- Stiffens the edge of a satellite's eight-sided base deck, from below, and takes the feet of its side panels.
- Datum: the spin axis. Sides face 22.5° and every 45° on; distances are square to a side.
- Panels: two M4 screws a side from below, at 319 mm, 70 mm either side of its middle.
- Instrument legs, on every second side from 22.5°: two M4 screws from above, at 316 mm, 20 and 90 mm anticlockwise of its middle, seen from above.
- Four M5 screws pass up into struts at 344 mm radius, 0.6° anticlockwise of 45, 135, 225 and 315°.
- Four web cleats are riveted through at the other corners: one rivet each, 339 mm out along the corner's radius and 12.75 mm anticlockwise of it.
- Room: screw heads reach out to 308 mm; panels begin at 332 mm.
- Load: 650 N spread along each side, held at the corners.
- Needed: 2 a year. It faces space.

Between screw heads and panels there is room for a band 20 mm wide, from 309 to 329 mm. Thickness then settles the strength. A side is about 264 mm long and held at both ends, so 650 N gives 650 × 264 / 12 = 14,300 N mm. At a strut's corner the 5.5 mm hole leaves 16 mm of width; at 6 mm thick that is about 150 MPa, which 6061-T6 bears.

Six millimetres also gives the 24 M4 screws a full thread in the ring itself, so no nuts are needed beneath.

The outline is flat, so it is laser-cut from plate in one piece, with 10 mm radii at the corners. Twenty 4.1 mm rivet holes join it to deck and cleats; these and the threads are made in a jig.

CAD program (FreeCAD, mm):

```python
"""Base ring."""

import math
import FreeCAD as App
import Part
from FreeCAD import Vector


def sin(degrees):
    return math.sin(math.radians(degrees))


def cos(degrees):
    return math.cos(math.radians(degrees))


def turned_by(points, angles):
    """The points, repeated at each angle about the origin."""
    return [(x * cos(a) - y * sin(a), x * sin(a) + y * cos(a)) for a in angles for x, y in points]


def seen_from_above(frames, spots):
    """Where those points of each frame lie in the plan."""
    places = [frame.multVec(Vector(x, y, 0)) for frame in frames for x, y in spots]
    return [(p.x, p.y) for p in places]


def turn(degrees):
    return App.Placement(Vector(0, 0, 0), App.Rotation(Vector(0, 0, 1), degrees))


def shift(x):
    return App.Placement(Vector(x, 0, 0), App.Rotation())


CLEAR = {3: 3.4, 4: 4.5, 5: 5.5, 6: 6.6, 8: 9, 10: 11}
RIVET_HOLE = 4.1
FACES = [22.5 + 45 * k for k in range(8)]
QUARTERS = [0, 90, 180, 270]
FOOT_SCREW_X = 70
FOOT_SCREW_APOTHEM = 319
PANEL_KINDS = {22.5: "port", 202.5: "port", 112.5: "window", 292.5: "window"}
SHEET = 1.5
BASE_RING = (309, 329, 6)
BASE_RING_RIVET_X = 105
LAUNCHER_BOLT_R = 130.5
RIB_TURN = 1
RIB_TOE_SCREW = [(344, 0)]
TIP_CLEAT_R = 326
TIP_CLEAT_LINE = 12
TIP_CLEAT_FEET = (-13, 13)
SENSOR_HANGERS = [(20, 308), (90, 308)]
SENSOR_FOOT_APOTHEM = 316
TIP_RING_RIVETS = turned_by([(TIP_CLEAT_R + TIP_CLEAT_FEET[1], SHEET / 2 + TIP_CLEAT_LINE)], QUARTERS)
BASE_RING_RIVETS = turned_by([(FOOT_SCREW_APOTHEM, side * BASE_RING_RIVET_X) for side in (1, -1)], FACES)
RIBS = [turn(azimuth + 45) * shift(LAUNCHER_BOLT_R) * turn(RIB_TURN) * shift(-LAUNCHER_BOLT_R) for azimuth in QUARTERS]  # the struts' frames: x runs outward along each
RIB_DECK_SCREWS = seen_from_above(RIBS, RIB_TOE_SCREW)
SENSOR_FOOT_SCREWS = turned_by([(SENSOR_FOOT_APOTHEM, x) for x, _ in SENSOR_HANGERS], PANEL_KINDS)


def octagon(apothem, height):
    corners = [Vector(x, y, 0) for x, y in turned_by([(apothem / cos(22.5), 0)], [45 * k for k in range(8)])]
    return Part.Face(Part.makePolygon(corners + corners[:1])).extrude(Vector(0, 0, height))


def bore(shape, spots, d, z0, z1):
    return shape.cut([Part.makeCylinder(d / 2, z1 - z0, Vector(x, y, z0)) for x, y in spots])


inner, outer, thickness = BASE_RING
part = octagon(outer, thickness).cut(octagon(inner, thickness))
upright = [e for e in part.Edges if abs(e.BoundBox.ZLength - thickness) < 0.01]
part = part.makeFillet(10, upright)
part = bore(part, BASE_RING_RIVETS + TIP_RING_RIVETS, RIVET_HOLE, 0, thickness)
part = bore(part, turned_by([(FOOT_SCREW_APOTHEM, side * FOOT_SCREW_X) for side in (1, -1)], FACES) + SENSOR_FOOT_SCREWS, 4, 0, thickness)
part = bore(part, RIB_DECK_SCREWS, CLEAR[5], 0, thickness)

result = part
Part.show(result)
```
